Fixed foot of a floor-standing industrial robot, whose upper part turns on it. Datum: turning axis, floor at z = 0, rear toward +x; mm.

- Bearing ring: bore 210, sixteen M12 on a 240 circle from 0°, seat z 158.
- Fixed gear at z 235: spigot 70 × 6, eight M12 on a 112 circle from 0°, 12 mm dowels on it at 22.5° and 202.5°.
- Shaft seal: outside 490, 12 wide, from z 159.
- Stop pin: foot 36, at (−345, −70), from z 149 down to 97.
- Connector plate at x 430: M6 at y ±108, z 28 and 128.
- Oil drain M12 × 1.5 at (190, 0); switch target M12 at (−300, 0); scale, two M4 at (57 and 93, −305); M6 earth screw.
- Three M12 plug screws in the top, at (−55, ±345) and (−345, 70); foot plate, one M6 at (193, −348), z 72.
- Cables run from the rear up through the middle.
- Overrun: 11 kN m overturning, or 66 kN sideways on the pin, 34 above z 152.
- M20 anchors on uneven concrete, within 1.1 m square.
- 400 a year.

The pin sets the material. At 66 kN, the pressure at the top of its foot is 66,000/(36 × 52) × (4 + 6 × 37/52) = 290 N/mm², too much for cast aluminium. Ductile iron bears it, and sand casting suits a hollow body of this size at 400 a year.

The body is a low drum of 790 mm, open below, with top and walls mostly 17 mm thick. Six ribs run outward from the middle. They stand at 30°, 90° and so on, which leaves the straight way to the rear free for cables.

Only three pads, at the M20 bolts, reach the floor; the rim stays 3 mm above it. Three pads can't rock on uneven concrete, and there is little to mill. With 11 kN m about the line through two bolts, the third pulls 11/0.61 = 18 kN, which an M20 holds easily.

Bearing seat, seal seat and column top are all milled from above in one set-up, so that they run true to each other.

The model, in FreeCAD:

```python
"""Base."""

import math
import FreeCAD as App
import Part
from FreeCAD import Vector

STOCK, DRAFT = 3, 1.5  # on castings


def polar(r, angle, about=(0, 0)):
    return about[0] + r * math.cos(math.radians(angle)), about[1] + r * math.sin(math.radians(angle))


def ring_of(d, count, start=0, about=(0, 0)):
    return [polar(d / 2, start + 360 * k / count, about) for k in range(count)]


def heading(a, b):
    return math.degrees(math.atan2(b[1] - a[1], b[0] - a[0]))


def both(*points):
    """These points and their mirror images across the first coordinate's axis."""
    return [*points, *((p[0], -p[1], *p[2:]) for p in points[::-1])]


SEALS = {460: (490, 12)}
METRIC = {4: 0.7, 6: 1, 12: 1.75}  # pitches
BASE_R, BASE_TOP, BASE_REAR, BASE_WALL, FOOT_TOP, LUG_TOP = 395, 152, 430, 17, 72, 85
FLOOR_BOLTS = [(-422, 0), *both((238, -345))]
SYNC_TARGET = (-300, 0)  # a screw head that passes 6 under the sync switch
BASE_PLUGS, BASE_SCALE, SCALE_PITCH = [*both((-55, -345)), (-345, 70)], (75, -305), 36
FOOT_PLATE_AT = (193, -348)
STOP_AT = (-345, -70)
STOP_FOOT_D = 36
STOP_PIN_FLOOR = 97
SLEW_Z = 158
SLEW_BORE = 210
SLEW_PLAY = 0.08
SLEW_INNER = ring_of(240, 16)
NECK_D = 460
NECK_SEAL_Z = 159
COLUMN_TOP = 235
COLUMN_BORE = 70
NECK_SEAL_TOP = NECK_SEAL_Z + SEALS[NECK_D][1]
COLUMN_BOLTS, COLUMN_DOWELS = ring_of(112, 8), ring_of(112, 2, 22.5)
SOCKET_SCREWS = [(y, z) for y in (-108, 108) for z in (28, 128)]
BASE_EARTH = (0, 116)
BASE_EARTH_X = 396
SUMP_DRAIN = (190, 0)
LEAD_IN = 0.5


def point(axis, u, v, w):
    return Vector(*{"X": (w, u, v), "Z": (u, v, w)}[axis])


def round_of(d, at=(0, 0)):
    return [(*at, d / 2)]


def corners(points):
    """The convex outline through these corners (u, v, radius)."""
    if sum(a[0] * b[1] - a[1] * b[0] for a, b in zip(points, points[1:] + points[:1])) < 0:
        points = points[::-1]
    outline = []
    for before, (u, v, r), after in zip(points[-1:] + points[:-1], points, points[1:] + points[:1]):
        turn = (heading((u, v), after) - heading(before, (u, v)) + 180) % 360 - 180
        centre = polar(r / math.cos(math.radians(turn / 2)), heading(before, (u, v)) + turn / 2 + 90, (u, v))
        outline.append((*centre, r))
    return outline


def box_of(u0, u1, v0, v1, r):
    return corners([(u0, v0, r), (u1, v0, r), (u1, v1, r), (u0, v1, r)])


def arcs_of(outline):
    """For each circle: centre, radius, and the direction and sweep of the string's normal on it."""
    normals = [heading(a, b) - 90 + math.degrees(math.asin((a[2] - b[2]) / math.dist(a[:2], b[:2])))
               for a, b in zip(outline, outline[1:] + outline[:1])]
    return [(c[:2], c[2], a, (b - a) % 360) for c, a, b in zip(outline, normals[-1:] + normals[:-1], normals)]


def wire_of(axis, outline, level):
    """The string round the outline's circles, at this level of the axis."""
    bends = [[point(axis, *polar(r, a + k * sweep / 2, c), level) for k in range(3)] for c, r, a, sweep in arcs_of(outline)]
    edges = []
    for bend, following in zip(bends, bends[1:] + bends[:1]):
        edges.append(Part.Arc(*bend).toShape())
        edges.append(Part.LineSegment(bend[2], following[0]).toShape())
    return Part.Wire(edges)


def prism(axis, outline, start, end, draft=0, edge=0):
    """The outline drawn out from start to end, narrowing by the draft, with its far edge (on Z) rounded."""
    height, way = abs(end - start), point(axis, 0, 0, end - start)
    inset = height * math.tan(math.radians(draft))
    if len(outline) == 1:
        u, v, r = outline[0]
        foot = point(axis, u, v, start)
        solid = Part.makeCone(r, r - inset, height, foot, way) if draft else Part.makeCylinder(r, height, foot, way)
    elif draft:
        far = [(u, v, r - inset) for u, v, r in outline]
        solid = Part.makeLoft([wire_of(axis, outline, start), wire_of(axis, far, end)], True, True)
    else:
        solid = Part.Face(wire_of(axis, outline, start)).extrude(way)
    if edge:
        solid = solid.makeFillet(edge, [e for e in solid.Edges if abs(e.CenterOfMass.z - end) < 0.01])
    return solid


def rib(a, b, thick):
    return [(*a, thick / 2), (*b, thick / 2)]


def revolved(section, axis="Z", at=(0, 0), level=0):
    """The section (r, z) turned about a line along the axis."""
    outline = [point(axis, at[0] + r, at[1], level + z) for r, z in section + section[:1]]
    return Part.Face(Part.makePolygon(outline)).revolve(point(axis, *at, 0), point(axis, 0, 0, 1), 360)


def drilled(axis, at, top, bottom, d, kind="through", head=None):
    """A hole from top to bottom along the axis. kind: "through", "tap" (blind) or "ream" (blind).
    head: (diameter, level of its floor) of a counterbore."""
    r, depth = d / 2, top - bottom
    line = [(0, 0)]
    if head:
        line += [(head[0] / 2, 0), (head[0] / 2, head[1] - top), (r, head[1] - top)]
    else:
        line.append((r, 0))
    line.append((r, -depth))
    if kind == "through":
        line.append((0, -depth))
    else:
        drill_d = round(d - METRIC[d] + 0.01, 1) if kind == "tap" else d - 0.2
        drill_depth = depth + (3 * METRIC[d] if kind == "tap" else 1.5)
        line += [(drill_d / 2, -depth), (drill_d / 2, -drill_depth), (0, -drill_depth - 0.3 * drill_d)]
    return revolved(line, axis, at, top)


def tapped(axis, places, size, top, bottom, kind="tap"):
    return [drilled(axis, at, top, bottom, size, kind) for at in places]


def milled_ring(top, bottom, d, island):
    """All that lies inside the diameter d and outside the island, from top to bottom."""
    return prism("Z", round_of(d), top, bottom).cut(prism("Z", round_of(island), top + 1, bottom - 1))


def base_room():
    """The room inside, open from below, with six ribs."""
    room = prism("Z", corners(both((-400, -400, 5), (-10, -392, 5), (BASE_REAR - BASE_WALL, -158, 30))), STOCK, BASE_TOP - BASE_WALL, DRAFT)
    room = room.common(prism("Z", [(0, 0, BASE_R - BASE_WALL), *both((BASE_REAR - 40, -130, 30))], STOCK, BASE_TOP - BASE_WALL, DRAFT, 8))
    # turned so that its seam lies in a rib
    room = room.cut(prism("Z", round_of(290), BASE_TOP, 118, 6, 6).rotated(Vector(0, 0, 0), Vector(0, 0, 1), 30))
    room = room.cut(prism("Z", round_of(104, (-410, 0)), BASE_TOP, 0, DRAFT))
    for angle in range(30, 360, 60):
        room = room.cut(prism("Z", rib(polar(140, angle), polar(420, angle), 20), BASE_TOP, 40, DRAFT))
    return room


def base_casting():
    base = prism("Z", [(0, 0, BASE_R), *both((255, -377, 18), (BASE_REAR - 31, -140, 30))], STOCK, BASE_TOP, 1, 6)
    for side in (-1, 1):  # the sunk feet
        base = base.cut(prism("Z", corners([(-20, side * 423, 10), (330, side * 470, 10), (470, side * 152, 10)]), BASE_TOP + 1, FOOT_TOP, 2, 4))
    base = base.fuse(prism("Z", box_of(-450, -380, -33, 33, 8), STOCK, LUG_TOP, DRAFT, 4))
    base = base.cut(prism("Z", round_of(76, FLOOR_BOLTS[0]), BASE_TOP + 1, LUG_TOP + 1, 2))
    base = base.fuse(prism("X", box_of(-120, 120, 16, 140, 8), BASE_REAR - 12, BASE_REAR))  # seat of the connector plate
    base = base.removeSplitter()
    base = base.cut(base_room())
    base = base.cut(prism("X", box_of(-94, 94, 24, 128, 10), BASE_REAR - 30, BASE_REAR))
    base = base.fuse(prism("Z", round_of(74, STOP_AT), BASE_TOP - 6, STOP_PIN_FLOOR - 16, 3))
    base = base.fuse(prism("X", box_of(-12, 12, BASE_EARTH[1] - 12, BASE_TOP - 6, 4), BASE_EARTH_X, BASE_EARTH_X - 22))  # lug for the earth screw
    for x, y in FLOOR_BOLTS:
        at = (x + 4 * (y == 0), y - math.copysign(4, y) * (y != 0))
        base = base.fuse(prism("Z", round_of(54, at), STOCK + 1, -STOCK, 5))
    base = base.fuse(revolved([(239, 150), (258, 150), (255, NECK_SEAL_TOP + STOCK), (242, NECK_SEAL_TOP + STOCK)]))  # ring round the seal
    base = base.fuse(revolved([(0, 150), (138, 150), (136, SLEW_Z + STOCK), (109, SLEW_Z + STOCK), (108, 173), (80, 173), (77, 177),
                               (75, COLUMN_TOP + STOCK), (0, COLUMN_TOP + STOCK)]))
    base = base.removeSplitter()
    return base.cut(prism("Z", round_of(COLUMN_BORE - 4), COLUMN_TOP + STOCK, 100))


BASE_SCALE_SCREWS = [(BASE_SCALE[0] + s * SCALE_PITCH / 2, BASE_SCALE[1]) for s in (-1, 1)]
BASE_MILLED = [
    Part.makeBox(3000, 3000, STOCK, Vector(-1500, -1500, -STOCK)),
    Part.makeBox(3000, 3000, STOCK, Vector(-1500, -1500, COLUMN_TOP)),
    milled_ring(174, SLEW_Z, 290, SLEW_BORE - SLEW_PLAY),
    milled_ring(NECK_SEAL_TOP + STOCK, NECK_SEAL_TOP, 540, 470),
    milled_ring(NECK_SEAL_TOP, NECK_SEAL_Z, SEALS[NECK_D][0], 440),
    revolved([(0, 0), (COLUMN_BORE / 2 + LEAD_IN, 0), (COLUMN_BORE / 2, -LEAD_IN), (COLUMN_BORE / 2, -8), (0, -8)], level=COLUMN_TOP),
    prism("Z", round_of(STOP_FOOT_D, STOP_AT), BASE_TOP, STOP_PIN_FLOOR),
]
BASE_HOLES = [
    *tapped("Z", SLEW_INNER, 12, SLEW_Z, SLEW_Z - 24),
    *tapped("Z", COLUMN_BOLTS, 12, COLUMN_TOP, COLUMN_TOP - 30),
    drilled("Z", FLOOR_BOLTS[0], LUG_TOP + 1, 0, 22, head=(40, LUG_TOP - 2)),
    *(drilled("Z", at, FOOT_TOP, 0, 22, head=(40, FOOT_TOP - 2)) for at in FLOOR_BOLTS[1:]),
    *tapped("Z", [*BASE_PLUGS, SYNC_TARGET], 12, BASE_TOP, BASE_TOP - BASE_WALL, "through"),
    *tapped("Z", BASE_SCALE_SCREWS, 4, BASE_TOP, BASE_TOP - 9),
    *tapped("Z", [FOOT_PLATE_AT], 6, FOOT_TOP, FOOT_TOP - 11),
    *tapped("Z", [SUMP_DRAIN], 12, BASE_TOP, BASE_TOP - BASE_WALL, "through"),
    *(drilled("Z", at, COLUMN_TOP, COLUMN_TOP - 14, 12, "ream") for at in COLUMN_DOWELS),
    *tapped("X", SOCKET_SCREWS, 6, BASE_REAR, BASE_REAR - 11),
    *tapped("X", [BASE_EARTH], 6, BASE_EARTH_X, BASE_EARTH_X - 13),
]

piece = base_casting()
for cut in BASE_MILLED:
    piece = piece.cut(cut)
piece = piece.cut(BASE_HOLES)

result = piece.removeSplitter()
Part.show(result)
```
